The tractor's hydraulic units stand beside its left frame rail, on a platform whose top is 606 mm above the floor. Design that platform; ten a year.

x is from the centreline, y from midway between the axles, rearward positive:
- The rail's outer face is at x = 184.7. Two upright ribs, 12.7 mm thick, at y = -150 and 160 support the platform from below out to x = 620.
- Everything fastens from above with M8 screws. Power pack, 80 kg: (435 and 635, -127 and 197). Valve block, 16 kg: (350, -92 and 132). Brake valve, 7 kg: (323 and 497, -176).
- Two body hoops stand on it: (662, -151), (698, -189), (722, 219) and (758, 181).
- The steered front tyre reaches back to about y = -290.
- A 5 mm body panel passes outside, through (701, -229), (778, -150), (827, -18) and (879, 267).
- Oil, mud and wash water.

Everything bolts down from above, and a nut underneath would have to be held from below, in the mud. So the holes are tapped in the plate itself. S355 plate of 9.5 mm gives an M8 thread 1.2 diameters, and is stiff enough without folded edges. It is laser-cut, welded to the rail and ribs, then tapped and painted.

The platform runs from the rail to x = 790 and from y = -210 to 245. Its front edge stays about 80 mm behind the tyre at full lock. The outer front corner is cut off in two slanting steps, because the body panel curves in there; a square corner at (790, -210) would stick out through it.

The heaviest unit hardly bends the plate: the power pack's screws lie only 23 and 37 mm from the ribs' middles, so its weight goes almost straight into them. Twelve threads carry three units and two hoop feet.

The model, in FreeCAD:

```python
"""Left tray; z = 0 is its underside, 596.5 above the floor."""

import FreeCAD as App
import Part
from FreeCAD import Vector

CHARGE_AT = (858, 40, 706)
SHELF_Z, TRAY_Z, LOFT_Z = 946, 606, 1256
HOOPS = {
    "Nose hoop": (-1862, 215, SHELF_Z, [(215, 1300), (270, 1540), (150, 1610)], [("Nose", 298, -1908, 1010), ("Nose", 308, -1893, 1090), ("Nose", 364, -1822, 1545), ("Hood", 150, -1827, 1675)]),
    "Front hoop": (-1580, 255, SHELF_Z, [(255, 1300), (330, 1560), (200, 1660)], [("Flank", 334, -1545, 1010), ("Flank", 418, -1545, 1420), ("Hood", 300, -1545, 1702)]),
    "Bulkhead hoop": (-630, 255, SHELF_Z, [(255, 1280), (360, 1520), (200, 1640)], [("Flank", 348, -665, 1205), ("Flank", 460, -665, 1485), ("Hood", 300, -665, 1690)]),
    "Pod hoop": (-170, 680, TRAY_Z, [(720, 1220), (400, 1385), (300, 1560)], [("Pod", 793, -140, 720), ("Pod", 800, -140, 1240), ("Saddle", 240, -205, 1632)]),
    "Waist hoop": (200, 740, TRAY_Z, [(780, 1230), (400, 1420), (270, 1590)], [("Pod", 884, 165, 720), ("Pod", 862, 165, 1250), ("Saddle", 250, 235, 1655)]),
    "Deck hoop": (800, 255, SHELF_Z, [(255, 1330), (600, 1470), (300, 1650)], [("Pod", 830, 835, 1500), ("Deck", 330, 835, 1705)]),
    "Tail hoop": (1200, 150, LOFT_Z, [(150, 1360), (600, 1480), (300, 1610)], [("Pod", 835, 1165, 1510), ("Deck", 330, 1165, 1680)]),
}
T10 = 9.53
T13 = 12.7
DECK_T = T10
RAIL_X = 172
RAIL_LOW = 520
RAIL_OUT = RAIL_X + T13
PACK_YS = (-1105, -80)
PACK_HALF = 258
CELL_PITCH = 208
CASE_BOLTS = [(s * (PACK_HALF + 22), y) for s in (1, -1) for y in (-300, 300)]
SUMP_Z = RAIL_LOW - T10
BAFFLE_Y = -1795
UNITS = {
    "Battery module": ((440, 200, 500), 8, [(0, y + (k - 1.5) * CELL_PITCH, SHELF_Z) for y in PACK_YS for k in range(4)]),
    "Pack switch": ((70, 140, 40), 6, [(0, y + 1.5 * CELL_PITCH, SHELF_Z + 500) for y in PACK_YS]),
    "Inverter": ((80, 170, 170), 8, [(-x, y, TRAY_Z) for y in (-92, 130) for x in (345, 450, 555)]),
    "Distribution box": ((250, 280, 190), 8, [(-150, 570, SHELF_Z)]),
    "Converter": ((80, 260, 220), 8, [(45, 570, SHELF_Z)]),
    "Control battery": ((160, 270, 210), 8, [(205, 570, SHELF_Z)]),
    "Vehicle controller": ((240, 110, 55), 6, [(0, 965, LOFT_Z)]),
    "Navigation computer": ((260, 115, 85), 6, [(0, 1100, LOFT_Z)]),
    "Safety relay": ((80, 130, 70), 6, [(-230, 1030, LOFT_Z)]),
    "Stop receiver": ((80, 130, 50), 6, [(230, 1030, LOFT_Z)]),
    "Power pack": ((250, 300, 320), 8, [(535, 35, TRAY_Z)]),
    "Valve block": ((90, 200, 130), 8, [(350, 20, TRAY_Z)]),
    "Brake valve": ((150, 66, 90), 8, [(410, -176, TRAY_Z)]),
    "Radiator": ((440, 60, 520), 8, [(0, BAFFLE_Y + 30, SHELF_Z)]),
    "Coolant pump": ((130, 110, 180), 8, [(-30, -200, SUMP_Z)]),
    "Coolant manifold": ((190, 150, 90), 8, [(0, 0, SUMP_Z)]),
    "Battery chiller": ((270, 290, 200), 8, [(0, 285, SUMP_Z)]),
    "Charge inlet": ((90, 100, 150), 6, [(-725, CHARGE_AT[1], TRAY_Z)]),
}
FOOT_OUT = 12
STOP_BOX = (140, 100, 42)
BOX_AT = (0, 1305, LOFT_Z)


def plate(outline, thick, holes=()):
    """A profile cut from plate. Corners are (x, y) or (x, y, radius); holes (x, y, d)."""
    points = [Vector(p[0], p[1], 0) for p in outline]
    part = Part.Face(Part.makePolygon(points + points[:1])).extrude(Vector(0, 0, thick))
    for x, y, radius in (p for p in outline if len(p) == 3):
        middle = Vector(x, y, thick / 2)
        corner = [e for e in part.Edges if e.CenterOfMass.distanceToPoint(middle) < 0.01]
        part = part.makeFillet(radius, corner)
    for x, y, d in holes:
        part = part.cut(Part.makeCylinder(d / 2, thick + 2, Vector(x, y, -1)))
    return part


def feet_of(unit):
    """Screw places of a bought unit: beyond its two narrow ends, in pairs if it is wide."""
    w, d, _ = UNITS[unit][0]
    beside = (min(w, d) / 2 - 25, 25 - min(w, d) / 2) if min(w, d) > 200 else (0,)
    return [(s * (max(w, d) / 2 + FOOT_OUT), b)[::1 if w > d else -1] for s in (1, -1) for b in beside]


FOOT_BOLTS = [(-18, 19), (18, -19)]
BOX_BOLTS = [(s * (STOP_BOX[0] / 2 + 9), 0) for s in (1, -1)]


def deck_holes(z, side=0):
    """The tapped holes for all that stands at that height."""
    holes = [(x + a, y + b, size) for unit, (_, size, places) in UNITS.items() for x, y, level in places if level == z for a, b in feet_of(unit)]
    holes += [(s * x + a, y + b, 8) for y, x, level, *_ in HOOPS.values() if level == z for s in (1, -1) for a, b in FOOT_BOLTS]
    holes += [(x, middle + y, 8) for middle in PACK_YS for x, y in CASE_BOLTS if z == SHELF_Z] + [(x, BOX_AT[1] + y, 6) for x, y in BOX_BOLTS if z == LOFT_Z]
    return [h for h in holes if h[0] * side >= 0]


outline = [(RAIL_OUT, -210), (685, -210, 15), (722, -185, 20), (790, -40, 60), (790, 245, 15), (RAIL_OUT, 245)]

result = plate(outline, DECK_T, deck_holes(TRAY_Z, side=1))
Part.show(result)
```
